The blower room in the top of our clean bench is open at the rear. Close it and join up with the roof's air intake.

Measure from the cabinet's top rear edge, forward and down. The side walls, mild steel, are 1,300 mm apart. Below, an air box of 1.2 mm steel has an upright lip whose rear face is 1.2 forward; it runs from 310 to 366 down. A removable panel covers the lower rear up to 340 down, and must come off freely.

In the roof lies the steel intake frame, 1.2 thick. Its rear edge is 50 forward and its upper face 8 down. The grille above it lies flush with the roof, and its rear edge is 51 forward.

The only loads are part of the intake's weight and a slight suction. The outside is wiped with 70% ethanol. 600 a year.

Rear wall and roof edge meet in a corner that everyone sees and wipes, so I make them from one sheet and let a bend form the corner. It is 1.2 mm DC01, laser-cut and bent twice, 1,300 mm long to fit between the walls, and powder coated after welding.

The upright face is 339 mm high. It ends 1 mm above the removable panel and overlaps the air box's lip by 29 mm, which gives a flat lap to weld. Since that lip lies 1.2 mm forward, the sheet's outer face comes exactly to the rear of the cabinet.

The roof strip is 50 mm deep and reaches the intake frame. There the sheet turns down 15 mm. The frame's underside is 9.2 mm below the roof, so its whole edge meets this flange, with 5.8 mm to spare. The flange also stiffens the roof's edge and leaves the grille 1 mm of play.

The model, in CadQuery:

```python
"""Back. The origin is on the floor, midway between the side walls; y points to the rear and z up.
The cabinet's top rear edge is at y = 0, z = HEIGHT."""

import cadquery as cq

WIDTH = 1460
HEIGHT = 1585
WALL = 80
INSIDE = WIDTH - 2 * WALL
CEILING = 1246
T = 1.2
GRILLE_W = 518
GRILLE_Y = -310

rim = GRILLE_Y + GRILLE_W / 2 + 1

result = (
    cq.Workplane("YZ")
    .polyline([
        (0, CEILING),
        (0, HEIGHT),
        (rim, HEIGHT),
        (rim, HEIGHT - 15),
        (rim + T, HEIGHT - 15),
        (rim + T, HEIGHT - T),
        (-T, HEIGHT - T),
        (-T, CEILING),
    ])
    .close()
    .extrude(INSIDE / 2, both=True)
    # inside of the bends, then outside
    .edges("|X").edges(">>Z[-2]").fillet(T)
    .edges("|X").edges(">Z").fillet(2 * T)
)
```
